The little finger of an artificial hand ends in a rigid body under a soft skin. Design that body; 120 are needed a year. Measure from the middle joint's axis, finger straight.

- It sits on a metal tang: 5.6 mm wide, 6.8 mm high up to 8 mm, tapering to 4.6 mm high at 9.6 mm, and ending at 16 mm. A 2 mm pin crosses the tang at 9 mm.
- The segment behind ends in round ears of 5.8 mm radius about the axis. Behind them its palm side stands 6 mm above the axis, rising to 6.9 mm at 9.5 mm back from it. The fingertip turns up to 97° toward the palm without touching that segment.
- A silicone skin, 1.2 mm thick, will be cast round it from 11.5 mm to the tip. It must not peel or twist off.
- Finished with its skin, the fingertip ends at 29 mm and should look like a slightly bent finger.
- Load: 50 N on the pad, 23.8 mm ahead.

The piece has a curved outside and a stepped blind socket, and only 120 are needed. I print it in PA12 powder, which needs no tool and can be primed for silicone.

The rear is full finger size, 12.2 × 12 mm. It is hollowed to a 6.2 mm radius about the joint, 0.4 mm clear of the ears, and cut back further on the palm side for the closed fist. Near 11.5 mm the outside steps in by 1.2 mm, so the skin finishes flush.

The socket is 5.9 mm wide, 7.1 mm high up to 10 mm from the axis, then 4.8 mm high up to 16.3 mm. Its play is filled with epoxy, so the tang bears along its length and not on a few high spots. At the socket's end about 1.7 mm of nylon remains at each side, but only 0.9 mm at the two corners toward the back of the finger, where the outside is rounded. Beyond it the core is solid, except for a 2.4 mm cross hole at 19.6 mm that locks the silicone. The front bends 15° toward the palm.

CAD program (build123d, mm):

```python
"""Fingertip core short."""

from bisect import bisect
from itertools import accumulate
from math import cos, hypot, radians, sin, tan
from build123d import *

PRESS = 0.01
PRINT_PLAY = 0.3  # of metal in a printed hole or slot
DOWEL_D = 2 + PRESS
SHORT = (25, 29)
FORK_W = 5.6
FORK_NECK = 3.4
TANG_H = 4.6
TANG_END = 16
TIP_BASE, TIP_PIN_Y, SKIN_START, SKIN_T, TIP_DOME = 6.2, 9, 11.5, 1.2, 5.2  # tang and pin are bedded in epoxy, which fills their play in the printed core
SKIN_ANCHOR = (2.4, TANG_END + 3.6)  # diameter and place of the hole through which the silicone locks to the core
TIP_SECTION = (6.1, 6, 2.7)  # half width, half depth, fullness


def polar(r, angle, about=(0, 0)):
    return about[0] + r * cos(radians(angle)), about[1] + r * sin(radians(angle))


def outline(points, radius=0):
    """A polygon face, its corners rounded by radius; a point's third number is its own radius."""
    with BuildSketch(mode=Mode.PRIVATE) as sketch:
        area = sum(a[0] * b[1] - a[1] * b[0] for a, b in zip(points, [*points[1:], points[0]]))
        Polygon(*[p[:2] for p in points[::1 if area > 0 else -1]], align=None)
        for p in points:
            if r := p[2] if len(p) > 2 else radius:
                fillet(sketch.vertices().sort_by_distance((p[0], p[1], 0))[0], r)
    return sketch.sketch.face()


def block(x0, x1, y0, y1, z0, z1):
    return Solid.make_box(x1 - x0, y1 - y0, z1 - z0, Plane((x0, y0, z0)))


def rod_x(d, x0, x1, y=0, z=0):
    return Solid.make_cylinder(d / 2, x1 - x0, Plane((x0, y, z), z_dir=(1, 0, 0)))


def section(y, x0, x1, z0, z1, mid, n_left, n_right, n_back, skew=0, count=8):
    """A closed curve across y, widest at height mid; fullness 2 is an ellipse, 6 nearly square."""
    points = []
    for quarter, (n, high) in enumerate(((n_back, mid - z0), (n_right, z1 - mid), (n_left, z1 - mid), (n_back, mid - z0))):
        fine = []
        for k in range(91):
            c, s = polar(1, 90 * (quarter - 1) + k)
            r = (abs(c) ** n + abs(s) ** n) ** (-1 / n)
            x = (x0 + x1) / 2 + (x1 - x0) / 2 * r * c
            fine.append(Vector(x, y + skew * x, mid + high * r * s))
        run = [0, *accumulate((b - a).length for a, b in zip(fine, fine[1:]))]
        for k in range(count):
            i = bisect(run, at := run[-1] * k / count) - 1
            points.append(fine[i] + (fine[i + 1] - fine[i]) * ((at - run[i]) / (run[i + 1] - run[i])))
    return Wire([Edge.make_spline(points, periodic=True, parameters=list(range(len(points) + 1)))])


def fingertip_body(size, start, inset=0):
    """The distal segment from y = start on; its last two fifths bend 15 degrees toward the palm."""
    half, depth, n = TIP_SECTION
    straight, bend, dome_r = size[1] - TIP_DOME, 0.6 * size[1], TIP_DOME - inset
    wires = []
    for k in range(18):
        run = start + (straight - start + dome_r * radians(84)) * k / 17
        turn = max(run - straight, 0) / dome_r
        y = min(run, straight) + dome_r * sin(turn)
        t = (y - SKIN_START) / (straight - SKIN_START)
        rise = tan(radians(15)) * (y - SKIN_START + hypot(y - bend, 3) - hypot(SKIN_START - bend, 3)) / 2
        x, z = (half - 0.7 * t - inset) * cos(turn), (depth - t - inset) * cos(turn)
        wires.append(section(y, -x, x, rise - z, rise + z, rise, *[n - 0.5 * t] * 3, count=5))
    return Solid.make_loft(wires)


def fingertip_base():
    half, depth, n = TIP_SECTION
    return Solid.extrude(Face(section(SKIN_START, -half, half, -depth, depth, 0, n, n, n, count=5)), (0, 2 - SKIN_START, 0))


size = SHORT

side, flank = (FORK_W + PRINT_PLAY) / 2, TANG_H / 2 + 0.1
with BuildPart() as core:
    add(fingertip_base())
    with BuildSketch(Plane.YZ):  # clears the proximal cover's ears, and its palm side in a fist
        Circle(TIP_BASE)
        add(outline([(0, -8), (3.6, -8), (4.4, -4), (TIP_BASE - 0.1, 0), (TIP_BASE + 1.8, 8), (0, 8)]))
    extrude(amount=10, both=True, mode=Mode.SUBTRACT)
    add(fingertip_body(size, SKIN_START - 0.7, SKIN_T))
    add(block(-side, side, 0, TANG_END + PRINT_PLAY, -flank, flank), mode=Mode.SUBTRACT)
    add(block(-side, side, 0, TIP_PIN_Y + 1, -FORK_NECK - PRINT_PLAY / 2, FORK_NECK + PRINT_PLAY / 2), mode=Mode.SUBTRACT)
    add(rod_x(DOWEL_D + PRINT_PLAY, -10, 10, TIP_PIN_Y), mode=Mode.SUBTRACT)
    add(rod_x(SKIN_ANCHOR[0], -10, 10, SKIN_ANCHOR[1]), mode=Mode.SUBTRACT)

result = core.part
```
